Below the painted skirt of a van, whose lower edge is 205 mm above the road, a recessed cover hides the frame along each side and holds a rubber lip that hangs down from about 100 mm. It bears on the edges of four steel plates, 8 mm thick and 22 mm high at 600 mm, 20 mm thick and 59 mm high from 1,810 to 1,830 mm each side of the doorway's middle, which lie on an arc of about 65 m radius, 1,036 mm from the van's centreline at the middle; at 1,826 mm it meets the covers of nose and tail. Stones, salt and the odd shoe strike it, a push of 100 N must leave no dent, and 400 are needed a year.

The cover is a long, nearly flat strip, so I take 100 × 4 mm flat section in aluminium 5052-H32, which resists salt, and saw it to length. Over 3,652 mm of length the plates' arc rises 26 mm, but so thin a strip needs no rolling: about 0.6 N at each end springs it onto all four plates, at under 3 MPa, and the glue keeps it there. The program draws it as it then lies.

The strip stands from 102 to 202 mm above the road, so 3 mm stay free under the skirt. It ends 0.2 mm short of the seam and overlaps the outer plates by about 16 mm for bonding.

Between the bare plates the longest free span is 1,206 mm; the pads and cubes asked for below shorten it to 1,170 mm, so these sums lie on the safe side. Even with its ends free to turn, a 100 N push in the middle gives 100 × 1,206 / 4 / 267 = 113 MPa, below the alloy's yield of about 190 MPa, so the strip bends and comes back. It needs no holes, as plates and lip are bonded on. But the bare plates are too narrow for that: glue keeps the strip from turning there, so the same push puts 100 × 1,206 / 8 = 15,075 N mm on an inner plate's edge of 8 × 22 mm, or 64 MPa, and tears the bond. So I ask the frame's designer to cut each inner plate back by 8 mm and weld a steel pad 40 mm wide, 50 mm high and 5 mm thick to its edge, centred on it. Pads alone won't do: the thin strip bends on them too, and a hard glue line of 0.1 mm would still see about 35 MPa at a pad's edge. So I fill the 3 mm that stay free with elastic polyurethane glue, as used for windscreens, with 3 mm rubber spacers in it. Even if it is as stiff as 100 MPa, hemmed in between pad and strip, the strip's bending stiffness of 37,300,000 N mm² gives 15,075 / 50 × √(50 × 100 / 3 / 37,300,000) = 2 MPa at the edge, and such glue bears 5 MPa or more. The outer plates have no room for such a pad: on their doorway side, 170 mm above the road and only about 6 mm behind the edge, sits the head of a screw that holds the nose or tail cover. I ask for these plates to be cut back by 3 mm, for the same glue, and to get a 20 mm steel cube welded to that side, flush with the new edge and 181 to 201 mm above the road, which leaves room for a socket on the screw. On the plate's 16 mm alone the glue would see 15,075 × 6 / (58 × 16²) = 6 MPa; the cube lengthens the bond to 36 mm, and even if only its own 20 mm of height counts, that makes 15,075 × 6 / (20 × 36²) = 3.5 MPa. The strip keeps its shape and place, and the program draws it alone. Black paint finishes it.

The part in CadQuery (millimetres):

```python
"""Side valance, as it lies on the van: x runs along it, y toward the van's centreline, z up.
The origin is the middle of the strip, 152 above the road and 1038 from the centreline, at the doorway's middle.
Elastic glue, 3 thick, holds it to the frame's plates and their pads."""

import math
import cadquery as cq

HALF_W, PLAN_R = 1085, 65000  # half width at the hip; the sides are one long arc in plan
HIP_Z, HIP_R = 900, 12000  # the side's section: an arc up to the belt
VALANCE_Z = (102, 202)
SKIRT_Z = 205
BOND = 0.1
VALANCE_IN = 25
VALANCE_T = 4
HOOP_X = 1790


def sin(a):
    return math.sin(math.radians(a))


def cos(a):
    return math.cos(math.radians(a))


def polar(centre, r, a):
    return centre[0] + r * cos(a), centre[1] + r * sin(a)


VALANCE_SEAM = HOOP_X + 36
VALANCE_Y = HALF_W - HIP_R + math.sqrt((HIP_R - VALANCE_IN) ** 2 - (SKIRT_Z - HIP_Z) ** 2)

r = VALANCE_Y + PLAN_R - HALF_W - VALANCE_T / 2  # to the middle of the strip's thickness
half_turn = math.degrees(math.asin((VALANCE_SEAM - 2 * BOND) / r))
centre = (0, r)
outer, inner = r + VALANCE_T / 2, r - VALANCE_T / 2

result = (
    cq.Workplane("XY")
    .moveTo(*polar(centre, outer, -90 - half_turn))
    .threePointArc((0, -VALANCE_T / 2), polar(centre, outer, -90 + half_turn))
    .lineTo(*polar(centre, inner, -90 + half_turn))
    .threePointArc((0, VALANCE_T / 2), polar(centre, inner, -90 - half_turn))
    .close()
    .extrude((VALANCE_Z[1] - VALANCE_Z[0]) / 2, both=True)
)
```
